Fumes from a laser cutter's two side ducts enter a shallow sheet-metal box across the table's end. This part is half of that box's rear wall, from the machine's centre plane outward, and it holds the box on the table; 80 are needed a year, for left and right. From the centre plane and the box's lower edge, the duct's axis lies 1,356 mm out and 386.4 mm up. The duct ends in a flange with a 183.2 mm square opening and M10 bolts 60 mm to each side and 124 mm above and below the axis. The box is 665 mm high, its end sheet's outer face is 1,456 mm out, and a wall stands at 1,478 mm. Each half bears about 650 N of weight.

Both ducts lie at the same height, so a flat half with no front or back can be turned round to serve either side. One laser-cut blank, 1,456 x 665 mm, covers both.

The weight is small, but four M10 bolts pull this wall against a stiff flange. At 4.76 mm in S235 it stays flat there and seals, where thin cover sheet would dish between the bolts.

The opening repeats the flange's 183.2 mm square with 10 mm corners, so no edge stands in the air stream. It leaves only 8 mm of metal at the outer end, which the flange backs up. The four bolt holes are meant for weld nuts on the box's side, since no spanner reaches inside the closed box. They are 12.5 mm, and may be cut no smaller, to take the 12.5 mm collar of an M10 weld nut (DIN 929). A 12 mm hole would be 0.5 mm too small, and the nuts would not sit flat.

The part in CadQuery (millimetres):

```python
"""Plenum back."""

import cadquery as cq

THICK = 4.76
NUT_HOLE = 12.5  # takes the collar of an M10 weld nut, DIN 929; no smaller
GRID_TOP = 870
DUCT = 203.2
DUCT_X = 1356
FRAME_TOP = 693
DUCT_BOLTS = [(x, z) for x in (-60, 60) for z in (-124, 124)]
DUCT_Z = FRAME_TOP - DUCT / 2
PLENUM_Z = 205
PLENUM_HALF = 1456

duct_centre = (DUCT_X, 0, DUCT_Z - PLENUM_Z)

back = (
    cq.Workplane("XZ")
    .rect(PLENUM_HALF, GRID_TOP - PLENUM_Z, centered=False)
    .extrude(THICK / 2, both=True)
)

window = (
    cq.Workplane("XY")
    .box(DUCT - 20, 2 * THICK, DUCT - 20)
    .edges("|Y")
    .fillet(10)
    .translate(duct_centre)
)

nut_holes = (
    cq.Workplane("XZ", origin=duct_centre)
    .pushPoints(DUCT_BOLTS)
    .circle(NUT_HOLE / 2)
    .extrude(THICK, both=True)
)

result = back.cut(window).cut(nut_holes)
```
